On each side of our car mover a long compression member carries the lift motion from a crank at the back to a roller lever at the front. I need its main length, without the end fittings; 300 a year.

The end pins are 1,280 mm apart. From each pin a clevis reaches 104 mm inward and ends in an M20 thread. Studs of M20 × 90 and lock nuts 10 mm thick are available, and the overall length must be adjustable so that the deck can be levelled. The worst push is 42 kN. The member runs inside a steel beam, open below, and at the tightest point the beam's roof is 18.5 mm above its axis. Water and grit come up from the floor.

A slender member under 42 kN fails by buckling first, and the beam's roof limits the diameter to 37 mm. I choose 34 mm solid bar. Between pins 1,280 mm apart it buckles at π² × 210,000 × 65,600 / 1,280² = 83 kN, about twice the load. A 28 mm bar would buckle at 38 kN. Above the rod 1.5 mm remains free.

The steel's strength hardly matters for buckling, but the threads are set and locked more than once, so the bar is C45, which wears less than mild steel. Bright bar is already round and straight enough, so the work is only facing to 1,025 mm and tapping both ends M20, 40 mm deep. Two diameters of thread let a stud go well in and still leave room to adjust.

The length leaves 23.6 mm between rod and clevis at each end, which takes two 10 mm lock nuts with a little to spare. Zinc plating protects it from floor water without building up in the threads as paint would.

The part in FreeCAD (millimetres):

```python
"""Push rod."""

import FreeCAD as App
import Part
from FreeCAD import Vector

ROD_D = 34
ROD_L = 1025
STUD_DEPTH = 40
PITCH = {3: 0.5, 4: 0.7, 5: 0.8, 6: 1, 8: 1.25, 10: 1.5, 12: 1.75, 16: 2, 20: 2.5}


def tapped(body, places, size, depth):
    """Blind threads in the body, each from the point and along the direction of its place, drilled three pitches deeper."""
    for point, direction in places:
        thread = Part.makeCylinder(size / 2, depth, point, direction)
        drill = Part.makeCylinder((size - PITCH[size]) / 2, depth + 3 * PITCH[size], point, direction)
        body = body.cut(thread).cut(drill)
    return body


rod = Part.makeCylinder(ROD_D / 2, ROD_L, Vector(0, 0, -ROD_L / 2))
rod = tapped(
    rod,
    [(Vector(0, 0, ROD_L / 2), Vector(0, 0, -1)), (Vector(0, 0, -ROD_L / 2), Vector(0, 0, 1))],
    20,
    STUD_DEPTH,
)

result = rod.removeSplitter()
Part.show(result)
```
